- Holds a magnetic tape sensor in a notch in the steel floor plate of a driverless cart.
- Datum: the plate's top face, and the sensor's inner long edge; "behind" means towards the cart's middle.
- Sensor: 24 deep, 180 long, 35 high, 220 g. Its sensing face is 10 below the datum face, its top 25 above. Two M3 clearance holes run through its height, 12 ahead of the inner edge and 50 either side of centre.
- Plate: the notch's edge is 30 behind the sensor. Two M5 threads are 44 behind it, 25 either side of centre.
- Magnetic material near the sensor disturbs it.
- A sheet-metal floor lies 46 above the plate.
- Dry indoor use with floor vibration; 200 a year.

The bracket touches a sensor that ordinary steel would disturb, so it is 304 stainless, which is practically non-magnetic. It is laser-cut from 3 mm sheet and bent twice into a Z. The 50 mm foot bridges the notch's edge and rests 24 mm on the plate, with the two M5 screws in that part. The upright stands 4 mm clear of the sensor's back. The top flange's underside is 25 mm above the plate and covers the sensor's full 24 mm depth, so the sensor hangs flat against it. Its two holes are tapped M3 straight into the sheet, and long screws come up through the sensor from below, so it can be changed from under the cart. A width of 120 mm takes in the sensor's screws, 100 mm apart. The top is 28 mm above the plate, well under the floor above.

CAD program (CadQuery, mm):

```python
"""Tape bracket. A Z: the sensor hangs under its top, and comes out through the base plate."""

import cadquery as cq

CLEAR = {3: 3.4, 4: 4.5, 5: 5.5, 6: 6.6, 8: 9, 10: 11}
SKIRT_Z = 30
BASE_T = 10
BASE_Z = SKIRT_Z + BASE_T
TAPE_SIZE = (24, 180, 35)
TAPE_Z = SKIRT_Z
TAPE_SCREWS = [(12, -50), (12, 50)]
TAPE_TOP = TAPE_Z + TAPE_SIZE[2]
TAPE_FOOT, TAPE_WEB, TAPE_W, TAPE_FEET = 50, -4, 120, [(-44, -25), (-44, 25)]
SHEET_T, SHEET_R = 3, 3


def level(z):
    return cq.Workplane("XY", origin=(0, 0, z))


def bend(x, z):
    """The edge along y at a corner of the section."""
    return cq.selectors.NearestToPointSelector((x, 0, z))


TAPE_BRACKET_H = TAPE_TOP - BASE_Z + SHEET_T

back = TAPE_WEB - SHEET_T
under = TAPE_BRACKET_H - SHEET_T

result = (
    cq.Workplane("XZ")
    .polyline([
        (TAPE_WEB - TAPE_FOOT, 0),
        (TAPE_WEB, 0),
        (TAPE_WEB, under),
        (TAPE_SIZE[0], under),
        (TAPE_SIZE[0], TAPE_BRACKET_H),
        (back, TAPE_BRACKET_H),
        (back, SHEET_T),
        (TAPE_WEB - TAPE_FOOT, SHEET_T),
    ])
    .close()
    .extrude(TAPE_W / 2, both=True)
    .edges(bend(back, SHEET_T) + bend(TAPE_WEB, under))
    .fillet(SHEET_R)
    .edges(bend(TAPE_WEB, 0) + bend(back, TAPE_BRACKET_H))
    .fillet(SHEET_R + SHEET_T)
    .copyWorkplane(level(SHEET_T))
    .pushPoints(TAPE_FEET)
    .hole(CLEAR[5], SHEET_T)
    .copyWorkplane(level(TAPE_BRACKET_H))
    .pushPoints(TAPE_SCREWS)
    .hole(3, SHEET_T)
)
```
